An operator reads the speed setting of a drive from this part, in tenths of the range. It sits on the end of a 10 mm spindle with an M5 thread in its centre, which turns 107 degrees from one end of the range to the other, anticlockwise seen from above for more speed. From the spindle's end face, the cover around it lies 0.5 mm lower, flat to 66 mm across, and a fixed 3 mm index pin stands 25.5 mm from the centre and reaches 2 mm up; the pin must never stop the dial. It is indoors, with dust and oily hands, and 800 are needed a year.

The pin is the pointer, so the scale should pass close beside it. A notch in the rim, 113 degrees long between the centres of its rounded ends, lets the pin stand within the edge of the 53 mm dial, only 0.5 mm proud of it. It runs 3 degrees past the range at each end, so the pin never touches.

Tenths of the range need eleven marks, 10.7 degrees apart. They are milled about 0.25 mm deep into a slope of 32 degrees next to the notch, which can be read from above or from the side, and they cannot rub off as print would. But all eleven look alike, and without figures three tenths cannot be told from seven. So 0, 5 and 10 are engraved on the slope, 2.5 mm high and 0.5 mm inside their marks, upright to a reader on the pin's side. The dial turns anticlockwise for more speed, so 10 belongs to the mark at 168 degrees in the program, which is at the pin at top speed, and 0 to the one at 275.

The middle rises to 9 mm and ends in a flat for the M5 screw and its washer. The screw clamps the dial by friction, so it can be turned to zero before tightening.

Aluminium 6061 is turned from bar, milled, and clear anodised against handling.

The model, in CadQuery:

```python
"""Dial."""

from math import cos, degrees, radians, sin, tan
import cadquery as cq

STROKE = 12.7
RACK_MODULE = 0.8
PINION_TEETH = 17
PINION_R = RACK_MODULE * PINION_TEETH / 2
DIAL_TURN = degrees(STROKE / PINION_R)
DIAL_R = 26.5
DIAL_RIM = 1.5
DIAL_H = 9
DIAL_TOP_R = 7
INDEX_R = 25.5
INDEX_ANGLE = 168
NOTCH_R = 23.5
TICKS = 11


def polar(radius, angle, z=0):
    return cq.Vector(radius * cos(radians(angle)), radius * sin(radians(angle)), z)


def slot_arc(radius, start, end, width, height):
    """A round-ended slot along an arc about the origin."""
    half = width / 2
    middle = (start + end) / 2
    first = polar(radius - half, start)
    return (
        cq.Workplane("XY")
        .moveTo(first.x, first.y)
        .threePointArc(polar(radius - half, middle), polar(radius - half, end))
        .threePointArc(polar(radius, end) + polar(half, end + 90), polar(radius + half, end))
        .threePointArc(polar(radius + half, middle), polar(radius + half, start))
        .threePointArc(polar(radius, start) + polar(half, start - 90), first)
        .close()
        .extrude(height)
    )


def rod(diameter, at, along, length):
    return cq.Workplane(cq.Plane(at, normal=along)).circle(diameter / 2).extrude(length)


DIAL_BORE, DIAL_KNEE, DIAL_SLOPE = 5.5, 14, 32
DIAL_KNEE_ROUND = 20
dome = lambda r: DIAL_RIM + (NOTCH_R - r) * tan(radians(DIAL_SLOPE))
DIAL = [
    (DIAL_BORE / 2, DIAL_H),
    (DIAL_TOP_R, DIAL_H),
    (DIAL_KNEE, dome(DIAL_KNEE)),
    (NOTCH_R, DIAL_RIM),
    (DIAL_R, DIAL_RIM),
    (DIAL_R, 0),
    (DIAL_BORE / 2, 0),
]
TICK_ANGLES = [INDEX_ANGLE + DIAL_TURN * k / (TICKS - 1) for k in range(TICKS)]
DIAL_NOTCH_W, TICK_D = 4, 1
TICK_ENDS = [(r, dome(r) + 0.3) for r in (NOTCH_R + 0.8, NOTCH_R - 3)]
NOTCH_ANGLES, NOTCH_RADII = (INDEX_ANGLE - 3, INDEX_ANGLE + DIAL_TURN + 3), (INDEX_R, DIAL_R + 0.5)
FIGURE_R, FIGURE_DEPTH = NOTCH_R - 5, 0.25


def figure_floor(angle, across=0):
    """The floor of a figure on the slope, inside the mark at this angle; its y points up the slope."""
    normal = polar(sin(radians(DIAL_SLOPE)), angle, cos(radians(DIAL_SLOPE)))
    at = polar(FIGURE_R, angle, dome(FIGURE_R)) + polar(across, angle + 90) - normal.multiply(FIGURE_DEPTH)
    return cq.Workplane(cq.Plane(at, xDir=polar(1, angle + 90), normal=normal))


profile = (
    cq.Sketch()
    .polygon([*DIAL, DIAL[0]])
    .vertices(cq.selectors.NearestToPointSelector((DIAL_KNEE, dome(DIAL_KNEE), 0)))
    .fillet(DIAL_KNEE_ROUND)
)
dial = cq.Workplane("XZ").placeSketch(profile).revolve(360, (0, 0, 0), (0, 1, 0))

notch_inner, notch_outer = (slot_arc(radius, *NOTCH_ANGLES, DIAL_NOTCH_W, DIAL_H) for radius in NOTCH_RADII)
dial = dial.cut(notch_inner.union(notch_outer))

for angle in TICK_ANGLES:
    start, end = (polar(r, angle, z) for r, z in TICK_ENDS)
    dial = dial.cut(rod(TICK_D, start, end - start, (end - start).Length))
    dial = dial.cut(cq.Workplane("XY").sphere(TICK_D / 2 + 0.002).translate(end))

# The figures are 2.5 high in lines 0.4 wide; the cutter rounds their square corners.
AT_0, AT_5, AT_10 = TICK_ANGLES[-1], TICK_ANGLES[TICKS // 2], TICK_ANGLES[0]
for angle, across in ((AT_0, 0), (AT_10, 0.65)):  # the 0, and the second figure of the 10
    dial = dial.cut(figure_floor(angle, across).slot2D(2.5, 1.5, 90).slot2D(1.7, 0.7, 90).extrude(1))
ONE = [(0.2, -1.25), (0.2, 1.25), (-0.2, 1.25), (-0.6, 0.85), (-0.6, 0.3), (-0.2, 0.7), (-0.2, -1.25)]
dial = dial.cut(figure_floor(AT_10, -0.8).polyline(ONE).close().extrude(1))
five = (
    figure_floor(AT_5)
    .moveTo(-0.1, 0.05)
    .threePointArc((0.35, -0.4), (-0.1, -0.85))
    .lineTo(-0.75, -0.85)
    .lineTo(-0.75, -1.25)
    .lineTo(-0.1, -1.25)
    .threePointArc((0.75, -0.4), (-0.1, 0.45))
    .lineTo(-0.35, 0.45)
    .lineTo(-0.35, 0.85)
    .lineTo(0.75, 0.85)
    .lineTo(0.75, 1.25)
    .lineTo(-0.75, 1.25)
    .lineTo(-0.75, 0.05)
    .close()
    .extrude(1)
)
dial = dial.cut(five)

result = dial
```
